- Keeps the inner rings of a belt pulley's two ball bearings 8 mm apart.
- Datum: the lower bearing's top face; the upper bearing starts at 8 mm.
- Bearings: 17 x 30 x 7, with inner rings 21.2 mm across at the face. The outer rings sit in one 30 mm bore, which runs on between them.
- Shaft: 17 mm, with a 0.5 mm chamfer at its end. The pulley is put together before it goes on the shaft, and comes off in service, so the spacer is then without a shaft.
- The outer rings can turn while the inner ones stand still.
- Load: 300 N along the axis.
- Quantity: 1,500 a year.

Strength hardly matters: 300 N on the chamfered ends, 20.4 x 17.7 mm, is about 3.7 MPa. The real problem is the loose spacer. With the pulley off its shaft, a plain ring would drop sideways and block the shaft's way back.

So the spacer has a collar in its middle, 29.5 mm across and 3 mm wide. In the 30 mm bore it can shift by 0.25 mm at most, which the shaft's 0.5 mm chamfer picks up. On the shaft, the 17.1 mm bore centres the spacer and the collar runs clear.

The ends are 21 mm across, so they touch only the inner rings, and the collar stays 2.5 mm from either bearing. All edges have 0.3 mm chamfers.

It is turned from thick tube in free-cutting steel, which saves drilling out the bore.

The model, in CadQuery:

```python
"""Bearing spacer."""

import cadquery as cq

B6903 = (17, 30, 7)  # 2RS, C3; the outer rings turn under the belt's pull, so their seat in aluminium is P7, which still grips them warm
SPACER_D = 21
SPACER_L = 8
SPACER_COLLAR = B6903[1] - 0.5
COLLAR_W = 3
CHAMFER = 0.3

collar = (
    cq.Workplane("XY", origin=(0, 0, (SPACER_L - COLLAR_W) / 2))
    .circle(SPACER_COLLAR / 2)
    .extrude(COLLAR_W)
    .edges("%CIRCLE")
    .chamfer(CHAMFER)
)

result = (
    cq.Workplane("XY")
    .circle(SPACER_D / 2)
    .extrude(SPACER_L)
    .union(collar)
    .faces(">Z")
    .workplane()
    .hole(B6903[0] + 0.1)
    .faces("<Z or >Z")
    .edges()
    .chamfer(CHAMFER)
)
```
